This tray is the base of a milking robot's head and carries four teat cups on the end of its arm. From the middle of the tray's width (x, toward the arm), the arm's middle (y, forward) and the tray's underside (z), cup units take M5 screws from below at x ±30, y -360 and -320, and at x ±62, y -280 and -240. Four cylinders, 27 mm in diameter, lie along y from y 8 forward, at x ±22 and ±66, 26 mm up. The arm's two rails butt against the side at x 97.5, covering y ±95 to ±125 and z 76 to 136; hoses pass between them. Eight cables and lines for air, vacuum and spray enter there through three grommets in 24 mm holes, at y 40, 74 and 108, z 57. A bridge with sensors rests at z 192. A cow can load the cups with 600 N. Everything is sprayed; 2,000 a year.

The cup units are screwed down as far as 360 mm to one side of the arm's middle, so their load twists the joint with the rails. I therefore make the arm-side wall the strong one. It stands 192 mm high between y -132 and 130, behind both rails, and slopes down as a gusset toward the cups. The other side needs only a 70 mm rim.

Floor and both walls are one piece of 3 mm stainless 304, 195 mm wide and 680 mm long, laser-cut and folded twice. The floor's corners at the cup end are cut off, which keeps them away from the cow's legs.

The hoses pass the wall through a window 176 x 60 mm that stays between the rails. Four long slots and twelve openings under the cylinders let wash water and dirt fall through. The cup screws have 5.5 mm holes.

The part in build123d (millimetres):

```python
"""Head tray."""

import math
from functools import cache
from build123d import *

BEND_R = {1.5: 2, 2: 2, 2.5: 3, 3: 4, 4: 5, 5: 8}  # inside radius for each gauge
TRAY_X, TRAY_Y, TRAY_Z, TRAY_RIM, BRIDGE_Z = (-1000, -805), (-450, 230), -162, -92, 33
CUP_PLACES = ((-30, -395), (30, -395), (-62, -315), (62, -315))  # rear pair, front pair
X, Y, Z = Vector(1, 0, 0), Vector(0, 1, 0), Vector(0, 0, 1)
CUT = Mode.SUBTRACT


def at_x(x):
    """Sketch plane (y, z); extrudes toward +x."""
    return Plane.YZ.offset(x)


def at_z(z):
    return Plane.XY.offset(z)


def corners(points, radii, closed):
    """A wire of straights through the points, with an arc in each corner that has a radius."""
    edges, spots = [], []
    for k, (p, r) in enumerate(zip(points, radii)):
        if r:
            a, b = (points[k - 1] - p).normalized(), (points[(k + 1) % len(points)] - p).normalized()
            half = math.radians(a.get_angle(b)) / 2
            spots.append((p + a * (r / math.tan(half)), p + (a + b).normalized() * (r / math.sin(half) - r), p + b * (r / math.tan(half))))
        else:
            spots.append((p,))
    for k, spot in enumerate(spots):
        ahead = spots[(k + 1) % len(spots)][0]
        if len(spot) == 3:
            edges.append(Edge.make_three_point_arc(*spot))
        if (closed or k < len(spots) - 1) and (ahead - spot[-1]).length > 1e-4:
            edges.append(Edge.make_line(spot[-1], ahead))
    return Wire(edges)


def outline(*points, r=0):
    """A face from its corners: (x, y), rounded by r, or (x, y, radius)."""
    if sum(a[0] * b[1] - a[1] * b[0] for a, b in zip(points, points[1:] + points[:1])) < 0:
        points = points[::-1]
    return Face(corners([Vector(p[:2]) for p in points], [p[2] if len(p) > 2 else r for p in points], True))


def rect(x0, x1, y0, y1, r=0):
    return outline((x0, y0), (x1, y0), (x1, y1), (x0, y1), r=r)


def pad(w, h, r=0, x=0, y=0):
    return rect(x - w / 2, x + w / 2, y - h / 2, y + h / 2, r)


def folded(t, *points, r=None):
    """Section of a folded sheet. The points run along one face, and the sheet lies to their left."""
    r, p = r or BEND_R[t], [Vector(q) for q in points]
    ways = [(b - a).normalized() for a, b in zip(p, p[1:])]
    near, far = [], []
    for q, a, b in zip(p, ways[:1] + ways, ways + ways[-1:]):
        turn, back = a.cross(b).Z, q + Vector(-a.Y - b.Y, a.X + b.X) * (t / (1 + a.dot(b)))
        near.append((q.X, q.Y, (r + t * (turn > 0)) * (abs(turn) > 1e-6)))
        far.append((back.X, back.Y, (r + t * (turn < 0)) * (abs(turn) > 1e-6)))
    return outline(*near, *far[::-1])


def flange(a, b, t, height, up=Z):
    """Section of a square flange on the edge a to b of a sheet, which lies to the left seen from up. It extrudes from a to b."""
    way, reach = (Vector(b) - Vector(a)).normalized(), BEND_R[t] + t
    return Plane(a, x_dir=up.cross(way), z_dir=way) * folded(t, (-reach, height), (-reach, 0), (0, 0))


def aim(at, way):
    """A place whose z axis points along way: for a screw, out of its head."""
    way = Vector(way).normalized()
    return Location(Plane(at, z_dir=way, x_dir=Y if abs(way.Y) < 1e-6 else X if abs(way.X) < 1e-6 else Z))


def row(way, points):
    return [aim(p, way) for p in points]


def within(frames, places):
    """Each of the places in each of the frames."""
    frames, places = ([v] if isinstance(v, Location) else v for v in (frames, places))
    return [f * p for f in frames for p in places]


def holes(places, d, depth=15):
    """Round holes along z of each place, depth to either side of it."""
    with Locations(*places):
        Hole(d / 2, depth)


QUARTERS = [-66 + 44 * k for k in range(4)]
TRAY_MID, TRAY_IN = sum(TRAY_X) / 2, TRAY_Z + 3
CUP_UNITS = [Pos(TRAY_MID + x, y, TRAY_IN) for x, y in CUP_PLACES]
TRAY_WAYS = row(X, [(TRAY_X[1], y, -105) for y in (40, 74, 108)])  # cable, air, vacuum and spray lines
CUP_UNIT_SCREWS = row(-Z, [(0, y, -3) for y in (35, 75)])


@cache
def make_head_tray():
    """The wall on the arm's side rises to the bridge, with a gusset toward the cups.
    Here the middle of the tray's width is at x -902.5 and its underside at z -162; y counts from the arm's middle."""
    (low, high), (rear, front), reach = TRAY_X, TRAY_Y, BEND_R[3] + 3
    start, a, b = rear + 40, low + reach, high - reach
    with BuildPart() as tray:
        extrude(at_z(TRAY_Z) * outline((a, front), (a, start), (low + 35, rear), (high - 35, rear), (b, start), (b, front)), 3)
        extrude(flange((a, front, TRAY_Z), (a, start, TRAY_Z), 3, TRAY_RIM - TRAY_Z), front - start)
        extrude(flange((b, start, TRAY_Z), (b, front, TRAY_Z), 3, BRIDGE_Z - 3 - TRAY_Z), front - start)
        for cut in (((rear, TRAY_RIM), (-250, TRAY_RIM), (-132, BRIDGE_Z), (rear, BRIDGE_Z)), ((130, TRAY_RIM, 6), (front + 5, TRAY_RIM), (front + 5, BRIDGE_Z), (130, BRIDGE_Z)),
                    ((-88, -82, 10), (88, -82, 10), (88, -22, 10), (-88, -22, 10))):
            extrude(at_x(high) * outline(*cut), -3, mode=CUT)
        for x in QUARTERS:
            extrude(at_z(TRAY_Z) * rect(TRAY_MID + x - 10, TRAY_MID + x + 10, -172, -18, 9), 3, mode=CUT)  # drains
            for y in (55, 120, 185):
                extrude(at_z(TRAY_Z) * pad(26, 50, 5, TRAY_MID + x, y), 3, mode=CUT)
        holes(within(CUP_UNITS, CUP_UNIT_SCREWS), 5.5)
        holes(TRAY_WAYS, 24)
        holes([aim((high, -150, TRAY_RIM + 8), X)], 22)
    return tray.part


result = make_head_tray()
```
